The crew of a delivery robot reaches its battery through the floor of the food bay, by an opening of 288 x 173 mm that must be closed against spilt drinks. From the opening's centre, M5 nuts lie 90 mm sideways and 97 mm fore and aft; the cover rests on foam that is squeezed to 4 mm, holds the battery down through foam pads, and is fixed with bought ring-headed screws 3 mm high. A food bag with up to 20 kg lies on a 10 mm mat round it, and nothing may stand above that mat; 100 a year, each opened daily.

Height decides the thickness. Of the mat's 10 mm the foam takes 4 and the screw heads 3, which leaves exactly 3 mm for the cover. In plastic that would sag between its screws and open the seal, so it is aluminium sheet, laser-cut and left flat.

The plate measures 328 x 213 mm and so laps the opening by 20 mm all round. That gives the gasket a broad seat and places the four M5 screw holes outside the opening, where a leak round a screw meets foam first. The corners are rounded by 18 mm, since the plate is lifted out past a formed plastic tub every day.

It has no handle: the folding rings of the screws serve for that, and lie flat under the bag. An undone M5 screw would slip out of a plain 5.5 mm hole and leave the plate lying, so the holes are tapped M5. The designer of the screws, M5 x 16, is asked to have their shanks turned down to 3.5 mm over the 11 mm under the head. Each is screwed through the plate once and then hangs loose in it, and the 5 mm of thread left at its tip catches under the plate when the ring is pulled. It can rise 8 mm, and needs about 4.5 to leave its nut. In the thread's 4.2 mm bore the thin shank has 0.7 mm of play, enough to find the nut.

CAD program (OpenSCAD, mm):

```openscad
// Battery hatch.
// Laps the tub's floor on a gasket and holds the battery down. It is undone and
// lifted by the folding rings of its screws, whose thinned shanks hang captive in
// its threads.
// The opening's centre lies at x = 0, y = -30, and the plate's underside at z = 0.

$fn = 96;

HATCH_LAP = 24;
HATCH_T = 3;
BATTERY_SIZE = [280, 165, 90];
BATTERY_Y = -30;
HATCH_SCREWS = [for (x = [90, -90], y = [97, -97]) [x, BATTERY_Y + y]];
HATCH_THREAD = 5; // M5, drawn at its outside diameter; the laser cuts 4.2 for the tap
eps = 0.01;

module holes(d, points, depth) {
    for (p = points)
        translate([p[0], p[1], -eps])
            cylinder(d = d, h = depth + 2 * eps);
}

module hatch_outline(grow) {
    r = 6 + grow / 2;
    translate([0, BATTERY_Y])
        offset(r = r)
            offset(delta = -r)
                square([BATTERY_SIZE[0] + 2 * grow, BATTERY_SIZE[1] + 2 * grow], center = true);
}

module battery_hatch() {
    difference() {
        linear_extrude(height = HATCH_T)
            hatch_outline(HATCH_LAP);
        holes(HATCH_THREAD, HATCH_SCREWS, HATCH_T);
    }
}

battery_hatch();
```
